- The rear half of a white cover round a robot's neck, against fingers and dust. It must come off backwards with the neck in place, once the head's rear shell and the body's rear half are off.
- Datum: where the vertical neck axis crosses the head's tilt axis.
- Front half, already drawn: cylinder of radius 49 below, ball of radius 70 above, wall 2.4, ending 0.2 before the axis.
- Fixing: M3 threads in a metal face 15 behind the axis, 20 either side, 67 below. The face belongs to a yoke, whose underside lies 72 below. Under it stands a shaft 29 across, on the neck axis.
- Inside: a drive 26 either side and 44 back, from 42 below to 32 above; two screw heads under it, 17 either side and 28 back, reach 45 below. Its motor, 25 across, hangs down 28 behind the axis. The head's two arms turn beside it on the tilt axis, out to 52 either side and no lower than 27 below.
- Motor leads come up 33 to the left of the axis, seen from the front, and 22 behind it.
- The head's opening slides over the ball as it tilts 10° down and 20° up. No gap may open at the back. With the head level, the opening's rear edge lies 74 behind the datum, at the same height.
- The body's top edge, about 62 below, has a radius near 52 and hides what lies under it.
- Required: 100 each year.

The outside has to continue the front half: a neck of radius 49 that runs into a ball of radius 70, 2.4 mm thick. A sphere about the tilt axis keeps its gap to the head at every angle. When the head nods, the rear edge of its opening climbs, so I let the ball's edge rise towards the back, where it stands 24° above the tilt axis.

The undercut ball, the lugs and the floor are easily printed in one piece, and 100 a year do not pay for a mould. Resin gives a skin that takes paint well.

Two lugs meet the metal face. Their screws go in through 6.5 mm holes in the neck, low enough for the body's top to hide them. Lips 1.2 mm thick reach 2.8 mm into the front half and keep the seam in line. The floor is slotted for shaft, motor and leads, and all slots are open towards the front, so the cover pulls straight back once the head's rear shell and the body's rear half are off. Until then the body's edge holds its lowest 13 mm and covers its screws.

The model, in build123d:

```python
"""Rear collar. Its lips lie inside the front half. With it off, the worm drive unbolts and comes out to the rear.
z counts from the floor, so the datum on the tilt axis lies at z = 900; y points to the rear."""

import math
from build123d import *

SIDES = (-1, 1)  # left and right as a visitor sees them
REAR = 1
CLEAR = {2: 2.4, 3: 3.4, 4: 4.5, 5: 5.5}  # clearance holes, ISO 273 medium
SEAM = 0.2  # half the gap between two shells
NECK_R, NECK_BALL_R, TILT_Z = 49, 70, 900
COLLAR_RISE = 24  # degrees
COLLAR_HOLE, COLLAR_HOLE_D = (-33, 22), 8  # the end of a slot for the tilt motor's leads
COLLAR_WALL, COLLAR_LIP, COLLAR_LUG = 2.4, (3, 1.2), 5
YOKE_Z0 = 828
YOKE_D = 30
WORM_MODULE = 1
WHEEL_TEETH = 40
WORM_PITCH_D = 16
WORM_Y = (WORM_MODULE * WHEEL_TEETH + WORM_PITCH_D) / 2
CUT, KEEP = Mode.SUBTRACT, Mode.INTERSECT
Y = Vector(0, 1, 0)
Z = Vector(0, 0, 1)


def sin(a):
    return math.sin(math.radians(a))


def cos(a):
    return math.cos(math.radians(a))


def block(x0, x1, y0, y1, z0, z1):
    return Solid.make_box(abs(x1 - x0), abs(y1 - y0), abs(z1 - z0), Plane((min(x0, x1), min(y0, y1), min(z0, z1))))


def rod(d, at, way, length):
    return Solid.make_cylinder(d / 2, length, Plane(at, z_dir=way))


def facing(at, way):
    return Plane(at, z_dir=way).location


def rounded(corners):
    """A face from corners (x, y) or (x, y, radius)."""
    points, ends = [Vector(*c[:2]) for c in corners], []
    for k, (c, p) in enumerate(zip(corners, points)):
        a, b = (points[k - 1] - p).normalized(), (points[(k + 1) % len(points)] - p).normalized()
        r, half = c[2] if len(c) > 2 else 0, a.get_angle(b) / 2
        leg = r * cos(half) / sin(half)
        ends.append((p + a * leg, p + (a + b).normalized() * (r / sin(half) - r) if r else None, p + b * leg))
    edges = [Edge.make_three_point_arc(*e) for e in ends if e[1] is not None]
    edges += [Edge.make_line(e[2], f[0]) for e, f in zip(ends, ends[1:] + ends[:1]) if (e[2] - f[0]).length > 1e-6]
    face = Face(Wire(edges))
    return face if face.normal_at().Z > 0 else -face


def bore(d, places, depth, above=0):
    """Holes into the part being built, against the z of each place."""
    add([at * rod(d, (0, 0, above), -Z, depth + above) for at in places], mode=CUT)


def on_y(points, y, way=1):
    return [facing((x, y, z), Y * way) for x, z in points]


def twice(points):
    return [(s * x, y) for s in SIDES for x, y in points]


COLLAR_SCREWS = twice([(20, YOKE_Z0 + 5)])


def collar_form(depth, z0):
    """Neck and ball from z0 upward, so deep under their skin."""
    with BuildPart() as p:
        add(rod(2 * (NECK_R - depth), (0, 0, z0), Z, TILT_Z - z0))
        with Locations((0, 0, TILT_Z)):
            Sphere(NECK_BALL_R - depth)
    return p.part


def collar_half(half):
    """The collar pans with the head, whose opening slides over its ball as it tilts. The ball rises at the back, so that it closes the opening at a full nod.
    Each half is screwed to its face of the yoke through two holes that the body's top covers, and comes off along y."""
    with BuildPart() as p:
        add(collar_form(0, YOKE_Z0 - 3))
        add(collar_form(COLLAR_WALL, YOKE_Z0), mode=CUT)
        extrude(Plane.YZ * rounded([(-80, TILT_Z - 2), (0, TILT_Z - 2), (80 * cos(COLLAR_RISE), TILT_Z + 80 * sin(COLLAR_RISE)), (80, TILT_Z + 80), (-80, TILT_Z + 80)]), 80, both=True, mode=CUT)
        add(block(-80, 80, half * SEAM, half * 80, 800, 1000), mode=KEEP)
        add([block(x - 4.5, x + 4.5, half * YOKE_D / 2, half * (YOKE_D / 2 + COLLAR_LUG), YOKE_Z0, z + 5) for x, z in COLLAR_SCREWS])
        with BuildSketch(Plane.XY.offset(YOKE_Z0)):
            with Locations((0, WORM_Y / 2)):
                SlotCenterToCenter(WORM_Y, 30, rotation=90)
            if half == REAR:
                with Locations((COLLAR_HOLE[0], 0)):
                    SlotCenterToCenter(2 * COLLAR_HOLE[1], COLLAR_HOLE_D, rotation=90)
        extrude(amount=-3, mode=CUT)
        bore(CLEAR[3], on_y(COLLAR_SCREWS, half * (YOKE_D / 2 + COLLAR_LUG), half), COLLAR_LUG)
        bore(6.5, on_y(COLLAR_SCREWS, half * NECK_R, half), 12)
    return p.part


reach, t = COLLAR_LIP
with BuildPart() as p:
    for depth, y0, y1 in ((COLLAR_WALL + 0.3, -reach, 1), (COLLAR_WALL / 2, 1, 1 + reach)):
        add(collar_form(depth, YOKE_Z0) & block(-80, 80, y0, y1, TILT_Z - 40, TILT_Z - 5))
    add(collar_form(COLLAR_WALL + 0.3 + t, YOKE_Z0), mode=CUT)
    add(collar_half(REAR))

result = p.part
```
